A receiver aerial on a small drone is a limp wire that must stand clear of the propellers. We want a stiffener for it, 1,600 a year.

Measure from the mouth of its socket in a soft plastic seat. The socket is 7 mm deep: 3.05 mm across for the first 5 mm, then a ring of 2.85 mm that should grip. A 2 mm hole in its floor brings the aerial lead, up to 1.5 mm thick, from inside the drone. The last 30 mm of the aerial must lie outside the socket, and no more than 45 mm of the part may stand out.

A soft cap with a 2.75 mm bore is pushed over the free end. The part is pulled out by hand to thread the aerial, and it gets brushed against things in handling. It must not screen the radio signal.

Metal or carbon would screen the aerial, so this is plastic. Polypropylene passes radio waves, weighs little and springs back when it is brushed aside.

A plain round tube does the whole job, so it is sawn from extruded stock and needs no tool of its own.

- Outside 3 mm: slides in the 3.05 mm guide, is gripped by 0.15 mm in the ring and by 0.25 mm in the cap.
- Bore 2 mm: matches the hole in the socket's floor and passes a 1.5 mm lead with room to thread it.
- Length 41 mm: 7 mm in the socket and 34 mm outside, which covers the 30 mm of aerial with 4 mm to spare.

Both ends are alike, so it can go in either way round. It weighs about 0.15 g: 161 mm³ at 0.9 g/cm³.

CAD program (OpenSCAD, mm):

```openscad
// Aerial tube. z = 0 is its inner end, on the socket's floor; the socket's mouth is at z = 7, and z runs outward.

$fn = 96;

tube_d = 3;
tube_l = 41;
tube_bore = 2;

linear_extrude(tube_l)
    difference() {
        circle(d = tube_d);
        circle(d = tube_bore);
    }
```
